- This piece hangs one leg of an assist suit from a 25 mm carbon tube across the wearer's back. It can be turned and slid on the tube when a separate split collar is loosened.
- Datum: the tube's axis, with y up.
- The collar lies against one face. Its two M4 threads are at 18 mm radius, at 235° and 305°. Nothing may stand out of the other face.
- Two carbon tubes, 10 mm outside, hang down at x = ±36 mm and are bonded in. Rods of 7.8 mm slide up through them and past the piece.
- The M6 stud of a length adjuster screws in from below at x = 0, with its shoulder at y = −44 mm.
- Load: 27 N·m about the tube, which arrives as ±376 N along the two carbon tubes.
- One piece has to serve left and right. 10 a year.

All the bores lie in two directions, so this is a milled 6061 plate. The hanging tubes set its thickness: 14 mm leaves 1.95 mm beside each 10.1 mm seat. The seats are 16 mm deep, so 376 N loads the bond at under 1 MPa. An 8.2 mm bore carries on upward and breaks out of the sloping shoulder, which lets the rods pass.

Round the 25.2 mm tube bore the plate has a 24 mm radius. It widens to 88 mm at the foot to take both tubes. The collar's M4 screws are countersunk, which keeps the far face flush. They lie evenly about the centre line, so the same plate fits both sides. At 27 N·m each carries about 750 N in shear. The adjuster gets a blind M6 thread, 12 mm deep.

The part in build123d (millimetres):

```python
"""Link plate."""

import math
from build123d import *

PITCH = {2: 0.4, 3: 0.5, 4: 0.7, 5: 0.8, 6: 1, 8: 1.25}
CORE = {2: 1.6, 3: 2.5, 4: 3.3, 5: 4.2, 6: 5, 8: 6.8}
CLEAR = {2: 2.4, 3: 3.4, 4: 4.5, 5: 5.5, 6: 6.6, 8: 8.5}
DEPTH = {2: 5, 3: 8, 4: 10, 5: 12, 6: 12}  # of a blind thread
SINK = {2: 4.48, 3: 6.72, 4: 8.96, 5: 11.2}  # countersinks for ISO 10642
LEAD_IN = 0.5
TUBE_SEAT = 25.2
COLLAR_BOLT_R, COLLAR_BOLT_ANGLES = 18, (290, 360)  # both in the threaded jaw, which leaves 200 degrees of the other free to close
LEVER_TURN = -55
LINK_T, LINK_R, LINK_HALF, LINK_LOW, LINK_SHOULDER, LINK_SEAT = 14, 24, 44, -44, -25, 16
ROD_WAY = 8.2
STRUT_Y = 36
STRUT_SEAT = 10.1  # bond line for epoxy
HIGH = (Align.CENTER, Align.CENTER, Align.MAX)
Y = Vector(0, 1, 0)
Z = Vector(0, 0, 1)


def polar(r, angle):
    return r * math.cos(math.radians(angle)), r * math.sin(math.radians(angle))


def mouths(points, out):
    """Hole mouths at the points, on a face that looks along out."""
    return Locations(*[Plane(Vector(*p), z_dir=out) for p in points])


def at_height(points, z):
    return [(x, y, z) for x, y in points]


def drill_depth(d, depth):
    """Full-diameter depth of the core hole under a blind thread."""
    return depth + 3 * PITCH[d]


def drilled(d, depth, point=False):
    Cylinder(d / 2, depth, align=HIGH, mode=Mode.SUBTRACT)
    if point:
        with Locations((0, 0, -depth)):
            Cone(0, d / 2, 0.3 * d, align=HIGH, mode=Mode.SUBTRACT)


def tapped(d, depth=None):
    depth = depth or DEPTH[d]
    drilled(d, depth)
    drilled(CORE[d], drill_depth(d, depth), point=True)


def coned(d, across):
    Cone(d / 2, across / 2, (across - d) / 2, align=HIGH, mode=Mode.SUBTRACT)


def seat(d, depth):
    drilled(d, depth)
    coned(d, d + 2 * LEAD_IN)


def sunk(d, depth):
    drilled(CLEAR[d], depth)
    coned(CLEAR[d], SINK[d])


def corners(sketch, keep):
    return [v for v in sketch.vertices() if keep(v.X, v.Y)]


LINK_BOLTS = [polar(COLLAR_BOLT_R, a + LEVER_TURN) for a in COLLAR_BOLT_ANGLES]  # they lie evenly about the link, so one plate serves both sides


def link_plate_outline():
    with BuildSketch() as outline:
        Polygon((-LINK_HALF, LINK_LOW), (LINK_HALF, LINK_LOW), (LINK_HALF, LINK_SHOULDER), polar(LINK_R, 32), polar(LINK_R, 148), (-LINK_HALF, LINK_SHOULDER), align=None)
        fillet(corners(outline, lambda x, y: y < 0), 2)
        Circle(LINK_R)
    return outline.sketch


LINK_SEATS = [(s * STRUT_Y, LINK_LOW, LINK_T / 2) for s in (-1, 1)]

with BuildPart() as plate:
    extrude(link_plate_outline(), LINK_T)
    with mouths([(0, 0, LINK_T)], Z):
        seat(TUBE_SEAT, LINK_T)
    with mouths(at_height(LINK_BOLTS, LINK_T), Z):
        sunk(4, LINK_T)
    with mouths(LINK_SEATS, -Y):
        seat(STRUT_SEAT, LINK_SEAT)
        drilled(ROD_WAY, -LINK_LOW)
    with mouths([(0, LINK_LOW, LINK_T / 2)], -Y):
        tapped(6)

result = plate.part
```
